- This is the tool flange of a small robot: it turns with the last motor and carries gripper or payload.
- Datum: the face that the tool sits on; distances run back from it.
- Tool: 3 mm foot, bore ø12, four M3 screws on a 22 circle, and a slot for a 4 mm dowel on that circle that sets its angle.
- Bearing: double-row, bore 17, from 13.3 to 27.3 mm. It takes pull, push and tilt, so it must be held both ways.
- Bearing cap: fixed, its front at 11.3 mm, bore 31.
- Motor shaft: ø6, tip at 19.8 mm, flat 2.5 mm from the axis. The gearbox's pilot ends at 36.8 mm. A key can reach in at 31.3 mm.
- A homing switch needs a cam 6.9 mm back, out to radius 19.
- Loads: 1.9 kg at the face, or 0.8 kg 127 mm ahead; 2 N m of torque.
- Indoors, 200 a year.

The 0.8 kg load tilts the bearing most: 7.85 N × 0.147 m = 1.2 N m about its middle. The piece must therefore grip the inner ring firmly, and everything must run true, so I turn it from 6061-T6 with its bore and seats on one axis.

The journal is ø17.01, a light press. The ring sits between a ø22 neck and a circlip in a 16.2 mm groove, which holds it both ways without a nut. The neck lifts the ø30 flange 0.5 mm clear of the cap.

On the face a ø11.96 spigot, 2 mm high, centres the tool. Four M3 threads hold it, and a dowel hole sets its angle.

The motor's shaft enters a 6 mm bore, and an M4 set screw stands on its flat, 31.3 mm back where the key reaches. For homing, an M4 thread in the rim takes a cap screw whose head is the cam.

CAD program (CadQuery, mm):

```python
"""Gripper mount. z points toward the tool, whose face lies at z = 36.3; the brief's distances run back from there."""

import math
import cadquery as cq

FLANGE = 36.3
POSE = {"J6": 68}
LIMITS = {"J6": (-155, 155)}
FIT = 0.04
LEAD_IN = 0.5
PITCH = {3: 0.5, 4: 0.7}
CAP_HEAD = {4: 7}
J6_BEARING, J6_JOURNAL = (17, 35, 14), 17.01  # 3003 on a k5 seat: two rows of balls back to back, which take pull, push and tilt
CIRCLIP_GROOVE = (16.2, 1.1)
J6_SHAFT = 6
SHAFT_FLAT = 2.5  # flat of the 6 mm shafts, from the axis
J6_BEARING_Z = (9, 9 + J6_BEARING[2])  # the cap clamps the outer ring; the inner one is pressed on between the mount's neck and a circlip
J6_CAP_TOP = 25
MOUNT_D, MOUNT_NECK, MOUNT_SPIGOT, MOUNT_END, MOUNT_CIRCLE = 30, 22, (12, 2), 0.5, 22
TOOL_DOWEL, TOOL_DOWEL_AT, TOOL_DOWEL_SUNK = (4, 8), (0, -MOUNT_CIRCLE / 2), 5  # clocks the tool
J6_SET_ANGLE, J6_HOME = 90 - POSE["J6"], -90
J6_SET_M, J6_SET_LENGTH = 4, 5
J6_CAM_M, J6_CAM_LENGTH, J6_CAM_Z = 4, 6, 29.4  # the leading edge of a screw's head presses the lever
J6_CAM_EDGE = (MOUNT_D / 2 + J6_CAM_M, CAP_HEAD[J6_CAM_M] / 2)
J6_CAM_ANGLE = J6_HOME - LIMITS["J6"][1] - math.degrees(math.atan2(J6_CAM_EDGE[1], J6_CAM_EDGE[0]))
SHEET = 3
GRIPPER_SCREW_M, GRIPPER_SCREW_LENGTH = 3, 8  # a spanner reaches them under the servo, so the gripper comes off whole


def radial(radius, z, angle):
    """A workplane that faces away from the z axis."""
    x, y = math.cos(math.radians(angle)), math.sin(math.radians(angle))
    return cq.Workplane(cq.Plane(origin=(radius * x, radius * y, z), xDir=(0, 0, 1), normal=(x, y, 0)))


def thread_depth(m, reach):
    """Threads run three pitches deeper than the screws reach."""
    return round(reach + 3 * PITCH[m], 1)


# Turned body, as (radius, z)
mount = (
    cq.Workplane("XZ")
    .polyline([
        (J6_SHAFT / 2, MOUNT_END),
        (J6_JOURNAL / 2, MOUNT_END),
        (J6_JOURNAL / 2, J6_BEARING_Z[1]),
        (MOUNT_NECK / 2, J6_BEARING_Z[1]),
        (MOUNT_NECK / 2, J6_CAP_TOP + 0.5),
        (MOUNT_D / 2, J6_CAP_TOP + 0.5),
        (MOUNT_D / 2, FLANGE),
        ((MOUNT_SPIGOT[0] - FIT) / 2, FLANGE),
        ((MOUNT_SPIGOT[0] - FIT) / 2, FLANGE + MOUNT_SPIGOT[1]),
        (J6_SHAFT / 2, FLANGE + MOUNT_SPIGOT[1]),
    ])
    .close()
    .revolve(360, (0, 0), (0, 1))
)
mount = mount.faces("<Z or >Z").edges().chamfer(LEAD_IN)
mount = mount.edges(cq.selectors.RadiusNthSelector(-1)).chamfer(LEAD_IN)

# Circlip groove
mount = mount.cut(
    cq.Workplane("XY", origin=(0, 0, J6_BEARING_Z[0] - CIRCLIP_GROOVE[1]))
    .circle(MOUNT_NECK / 2)
    .circle(CIRCLIP_GROOVE[0] / 2)
    .extrude(CIRCLIP_GROOVE[1])
)

# Dowel hole and gripper threads in the tool face
tool_face = cq.Workplane("XY", origin=(0, 0, FLANGE))
mount = mount.cut(
    tool_face.pushPoints([TOOL_DOWEL_AT])
    .circle(TOOL_DOWEL[0] / 2)
    .extrude(-(TOOL_DOWEL_SUNK + 1))
)
mount = mount.cut(
    cq.Workplane("XY", origin=(0, 0, FLANGE))
    .polarArray(MOUNT_CIRCLE / 2, 45, 360, 4)
    .circle(GRIPPER_SCREW_M / 2)
    .extrude(-thread_depth(GRIPPER_SCREW_M, GRIPPER_SCREW_LENGTH - SHEET))
)

# J6 cam screw
mount = mount.cut(
    radial(MOUNT_D / 2, J6_CAM_Z, J6_CAM_ANGLE)
    .circle(J6_CAM_M / 2)
    .extrude(-thread_depth(J6_CAM_M, J6_CAM_LENGTH))
)

# J6 set screw: a radial thread, from outside the piece to past the screw's tip
mount = mount.cut(
    radial(SHAFT_FLAT + J6_SET_LENGTH + 1.5, 5, J6_SET_ANGLE)
    .circle(J6_SET_M / 2)
    .extrude(-(1.5 + J6_SET_LENGTH + 1))
)

result = mount
```
